A toy truck's cab needs its left wall, 250 a year. Measure forward from the cargo box's front, up from the deck, and outward from the wall's inner face.

The wall stands against the flank of the chassis, which reaches 18 mm below the deck; a step board starts there. The box front offers a blind slot 6 mm deep for a tongue 4 mm thick and 50 mm high, flush with the inner face and centred 50.5 mm up. The cab front board stands from 82 to 90 mm. The roof lies at 101 mm and reaches 6 mm outward.

Pins of 1.2 mm with 2.4 mm heads go through the wall into the seat at 22 forward and 22 up, and into the cab front at 86 forward, 14 and 46 up.

The steering wheel, centred 58 forward and 59 up, should be seen and reached from this side. The truck, 46 N loaded, may be lifted by its cab.

Plywood 6 mm thick brings the wall flush with the roof's edge. It reaches 10 mm down the chassis, which gives a long glue face there and stays 8 mm clear of the step board.

Behind 39 mm the wall runs up to the roof. Ahead of that it stops at 56 mm, which opens a side window just below the steering wheel's centre. The inside corner has a 2 mm radius, as the cutter leaves it. The lower part runs on to 89 mm, over the cab front's edge, where two of the three pins go in; the third holds the seat. All three holes are 1 mm and countersunk for the heads.

The tongue is 50 x 4 x 5.5 mm, half a millimetre shorter than its slot is deep, so the shoulder closes first. A 1.6 mm relief at each end of the shoulder clears the corner a cutter can't reach. The outer 2 mm of the board covers the slot.

It is routed from sheet, with the outer front edge eased to 1.5 mm, and painted.

CAD program (OpenSCAD, mm):

```openscad
// Cab side left.

$fn = 96;

EASE = 1.5;  // radius of the eased edges; the others are broken by sanding and drawn sharp
// lap: how far the sides reach down the chassis
CAB_H = 101;
CAB_T = 6;
CAB_LAP = 10;
DOOR_X = 39;
SILL_H = 56;
LEFT_SIDE_L = 89;
WINDOW_R = 2;  // the side window's corner
DASH_X = 82;
DASH_T = 8;
// flush with the cab's inner faces
TENON_W = 50;
TENON_T = 4;
TENON_L = 5.5;
RELIEF_R = 1.6;
PIN_HEAD = 2.4;
PIN_PILOT_D = 1;
SEAT_PIN = [22, 22];
DASH_PIN_HEIGHTS = [14, 46];
LEFT_PINS = [SEAT_PIN, for (z = DASH_PIN_HEIGHTS) [DASH_X + DASH_T / 2, z]];

eps = 0.01;

// Stands an outline up in the XZ plane, from y = 0 to y = thickness.
module upright(thickness) {
    translate([0, thickness, 0])
        rotate([90, 0, 0])
            linear_extrude(thickness)
                children();
}

// Outline of a tenon that points to -x from the origin, with a relief at each shoulder.
module tenon(length) {
    difference() {
        translate([-length, -TENON_W / 2])
            square([length + eps, TENON_W]);
        for (y = [-TENON_W / 2, TENON_W / 2])
            translate([-RELIEF_R, y])
                circle(RELIEF_R);
    }
}

module side_outline() {
    offset(r = -WINDOW_R)
        offset(delta = WINDOW_R)
            polygon([
                [0, CAB_H],
                [0, -CAB_LAP],
                [LEFT_SIDE_L, -CAB_LAP],
                [LEFT_SIDE_L, SILL_H],
                [DOOR_X, SILL_H],
                [DOOR_X, CAB_H]
            ]);
}

// Rounds the outer edge at the front end of the side.
module ease_cutter() {
    translate([LEFT_SIDE_L - EASE, CAB_T - EASE, -CAB_LAP - eps])
        linear_extrude(CAB_LAP + SILL_H + 2 * eps)
            difference() {
                square(EASE + eps);
                circle(EASE);
            }
}

// Countersunk pilot hole, down from the outer face.
module pin_hole() {
    rotate([90, 0, 0])
        translate([0, 0, -eps]) {
            cylinder(h = CAB_T + 2 * eps, d = PIN_PILOT_D);
            cylinder(h = PIN_HEAD / 2 + eps, r1 = PIN_HEAD / 2 + eps, r2 = 0);
        }
}

difference() {
    union() {
        upright(CAB_T)
            side_outline();
        upright(TENON_T)
            translate([0, CAB_H / 2])
                tenon(TENON_L);
    }
    ease_cutter();
    for (p = LEFT_PINS)
        translate([p[0], CAB_T, p[1]])
            pin_hole();
}
```
